The front bumper of our robot is a hoop round a vertical axis, and it has a short gap on each side between the studded middle and the painted body. Please fill it; one design should serve left and right. That makes 100 a year.

An aluminium arc runs through the gap, 10 mm wide on a radius of 189 and 6 thick. With its top face as zero, the neighbours' surfaces lie at radii 178 and 200 and at heights -26 and +15, and yours should be flush with them. Seen from the axis, the middle piece ends at 27.4 degrees from straight ahead and the body begins at 35. At 31.25 degrees the arc has a 3.4 mm hole for a 2.9 x 16 tapping screw from below.

A wall may press on it with 300 N. It lives outdoors and is painted to match the body.

This is a small block with a curved face, wanted in hundreds at most, so I print it in ASA, which stands the weather, then sand and paint it.

It spans 7.3 degrees, about 25 mm at the outside, and leaves a narrow seam at each end. The section is the same all along and the screw sits in the middle, so the piece fits either side.

A groove 10.6 mm wide, open below, drops over the aluminium arc and leaves walls of 5.7 mm. The groove's roof rests on the arc's top face and sets the height. A wall's 300 N then presses on the arc over about 25 x 6 mm, or 2 MPa, and the screw has little to do but hold the piece down. It has 0.25 mm of play in its hole against the groove's 0.3, so a hard push meets the screw first, and the ASA round it gives the last 0.05 mm before the groove's wall bears.

The 2.3 mm pilot hole goes 11 mm above the arc, for the 10 mm of screw that reach past it, and stops 4 mm under the painted top. Printed standing on one end, it needs no support: the groove and the rounded edges then run upward and lean by 7.3 degrees at most. Upside down, the 4 and 7 mm rounds of the top would overhang at the bed. The four long outer edges are rounded.

The part in CadQuery (millimetres):

```python
"""Bumper end. Z is the hoop's axis and x runs outward through the screw; the arc's top face, the brief's zero, is at z = 199."""

import cadquery as cq

PILOT = 2.3
HOOP_R = 200
HOOP_THICK = 22
HOOP_LOW = 173
HOOP_HIGH = 214
GRIP_ANGLE = 27.5
SEAM_ANGLE = 35
DECK_Z = 190
PLATE = 3
CORE_R = 189
CORE_W = 10
CORE_T = 6


def bumper_section(outer):
    r, low, high = HOOP_R - HOOP_THICK, HOOP_LOW, HOOP_HIGH
    return (
        cq.Sketch()
        .polygon([(r, low), (outer, low), (outer, high), (r, high), (r, low)])
        .vertices("<X and <Y").fillet(4).reset()
        .vertices(">X and <Y").fillet(2).reset()
        .vertices(">X and >Y").fillet(4).reset()
        .vertices("<X and >Y").fillet(7).reset()
    )


outer = HOOP_R
half = (SEAM_ANGLE - GRIP_ANGLE) / 2 - 0.1

section = (
    bumper_section(outer)
    .push([(CORE_R, DECK_Z + PLATE + CORE_T - 20)])
    .rect(CORE_W + 0.6, 40, mode="s")
    .reset()
)

arc = (
    cq.Workplane("XZ")
    .placeSketch(section)
    .revolve(2 * half, (0, 0, 0), (0, 1, 0))
    .rotate((0, 0, 0), (0, 0, 1), -half)
)

screw = (
    cq.Workplane("XY", origin=(CORE_R, 0, DECK_Z))
    .circle(PILOT / 2)
    .extrude(PLATE + CORE_T + 11)
)

result = arc.cut(screw)
```
